Design the cover over the wire entry of a 200 V servo motor. It seals the entry to IP65 and anchors the power lead. The datum is the midpoint between its two screws, on top of a soft gasket; "ahead" is toward the output shaft.

- Frame: M2 threads 8.3 mm either side.
- Wire window: 10 mm wide, 1.5 mm off centre away from the earth screw, 3.3 to 7.5 mm behind. A joint in the housing lies 11.1 mm behind and must not leak into the window.
- Earth screw: 6.7 mm behind, 6.6 mm aside, 2.4 mm high.
- Lead: 7 mm, leaving ahead, axis 6.2 mm up. A crimped hexagon ring, 8.4 mm across flats and 3 mm long, is centred 4.6 mm ahead and takes a 50 N pull, push and twist.
- Rubber grommet round the lead: arch-shaped, 4.4 mm top radius, to be squeezed 0.2 mm.
- Room: 16 mm up, 16 mm back.
- 100,000 a year.

Everything the cap has to do can be shaped along one direction of draw, so it is a single PBT-GF30 moulding without slides. It is 24.3 mm long, 21.8 mm wide and 12.6 mm high, with 1.5 mm walls and a chamfered rear.

A pocket inside fits over the hexagon ring with about 0.1 mm of play at its flats. Two walls stop the ring turning, and shoulders at each end take pull and push on hard plastic. The wires behind it stay slack.

The front wall has an arch 0.2 mm smaller than the grommet, which presses the rubber onto the lead as the screws are tightened.

The rim alone would let water creep from the housing's joint under the gasket to the window. A cross bar 1.1 mm wide, centred 10.2 mm behind the screws, presses the gasket down between the two.

The screw heads sit in side pockets, 4.4 mm above the gasket. This keeps the screws short and their heads below the top.

CAD program (CadQuery, mm):

```python
"""Power cap."""

import cadquery as cq
from math import cos, radians, sin, tan

DRAFT, MOULD_DRAFT, CORE_DRAFT = 1, 0.7, 4
M2_CLEAR = 2.4
CAP_FRONT = 10.6
CAP_REAR = -13.7
CAP_W = 21.8
CAP_H = 12.6
CAP_SIDE_DRAFT, CAP_KNEE_H, CAP_RIDGE_X, CAP_EDGE_R = 4, 6.2, -6.1, 0.5
CAP_SCREW_Y = 8.3
CAP_POCKET_W = 5.4
CAP_SEAT_H = 4.4
CAP_WALL, CAP_BAR_X, CAP_BAR_T = 1.5, -10.2, 1.1
CRADLE_X, CRADLE_WALL, CRADLE_PLAY = 4.6, 1.1, 0.18  # the cap's pocket for the lead's hexagon ring
GROMMET_W = 8.8
GROMMET_H = 6.2
GROMMET_SQUEEZE = 0.2
POWER_LEAD_D = 7
FERRULE_L = 3
FERRULE_AF = 8.4


def slope(degrees):
    return tan(radians(degrees))


CAP_HOLES = [(0, side * CAP_SCREW_Y) for side in (1, -1)]


def cap_wedge(wall=0):
    """The power cap's chamfered block; with a wall, the block that lies so far inside it."""
    lean, top = slope(DRAFT), CAP_H - wall
    shift = wall * 0.4  # keeps the wall even along the chamfer
    foot = CAP_W / 2 - wall
    crest = foot - top * slope(CAP_SIDE_DRAFT)
    across = (
        cq.Workplane("YZ")
        .polyline([(-foot, 0), (foot, 0), (crest, top), (-crest, top)])
        .close()
        .extrude(CAP_W, both=True)
    )
    return (
        cq.Workplane("XZ")
        .polyline([(CAP_REAR + wall, 0), (CAP_FRONT - wall, 0), (CAP_FRONT - wall - top * lean, top), (CAP_RIDGE_X + shift, top),
                   (CAP_REAR + wall + CAP_KNEE_H * lean, CAP_KNEE_H - shift)])
        .close()
        .extrude(CAP_W, both=True)
        .intersect(across)
        .edges("not <Z")
        .fillet(CAP_EDGE_R)
    )


def cap_pockets(width, z=0):
    """Outlines round the cap's two screws, open to the sides."""
    return (
        cq.Workplane("XY", origin=(0, 0, z))
        .pushPoints([(x, y * (1 + width / 2 / CAP_SCREW_Y)) for x, y in CAP_HOLES])
        .slot2D(2 * width, width, 90)
    )


def cap_room():
    # a cross bar presses the gasket on the frame, between the wire window and the joint in the housing
    bar = cq.Workplane("XY").center(CAP_BAR_X, 0).rect(CAP_BAR_T, CAP_W).extrude(CAP_H, taper=-DRAFT)
    # the cradle: two walls keep the lead's hexagon ring from turning, and two shoulders take its pull and push
    length = FERRULE_L + 2 * (CRADLE_PLAY + CRADLE_WALL)
    width = FERRULE_AF + 2 * (CRADLE_PLAY + CRADLE_WALL)
    spread = 2 * CAP_H * slope(MOULD_DRAFT)
    cradle = (
        cq.Workplane("XY", origin=(CRADLE_X, 0, 0))
        .rect(length, width)
        .workplane(offset=CAP_H)
        .rect(length + spread, width + spread)
        .loft(ruled=True)
    )
    ring = (
        cq.Workplane("XY")
        .center(CRADLE_X, 0)
        .rect(FERRULE_L + 2 * CRADLE_PLAY, FERRULE_AF + 2 * CRADLE_PLAY)
        .extrude(CAP_H - CAP_WALL, taper=MOULD_DRAFT)
    )
    lead = arch((POWER_LEAD_D - GROMMET_W) / 2 + 0.1, CRADLE_X).extrude(FERRULE_L + CRADLE_WALL, both=True)
    return (
        cap_wedge(CAP_WALL)
        .cut(cap_pockets(CAP_POCKET_W + 2).extrude(CAP_H, taper=-2 * DRAFT))
        .cut(bar)
        .cut(cradle)
        .union(ring)
        .union(lead)
    )


def arch(grow, x):
    """The outline of the power grommet at x, grown by so much, seen along the lead."""
    radius = GROMMET_W / 2 + grow
    side = radius * cos(radians(CORE_DRAFT))
    spring = GROMMET_H + radius * sin(radians(CORE_DRAFT))
    foot = side + spring * slope(CORE_DRAFT)
    return (
        cq.Workplane("YZ", origin=(x, 0, 0))
        .moveTo(-foot, 0)
        .lineTo(foot, 0)
        .lineTo(side, spring)
        .threePointArc((0, GROMMET_H + radius), (-side, spring))
        .close()
    )


def cap_gate():
    """The arch in the cap's front wall that presses the grommet down on the lead."""
    return arch(-GROMMET_SQUEEZE, CAP_FRONT - 2 * CAP_WALL).extrude(3 * CAP_WALL)


screw_holes = (
    cq.Workplane("XY")
    .pushPoints(CAP_HOLES)
    .circle(M2_CLEAR / 2 + CAP_SEAT_H * slope(DRAFT))
    .extrude(CAP_SEAT_H, taper=DRAFT)
)

result = (
    cap_wedge()
    .cut(cap_room())
    .cut(cap_gate())
    .cut(cap_pockets(CAP_POCKET_W, CAP_SEAT_H).extrude(CAP_H, taper=-2 * DRAFT))
    .cut(screw_holes)
)
```
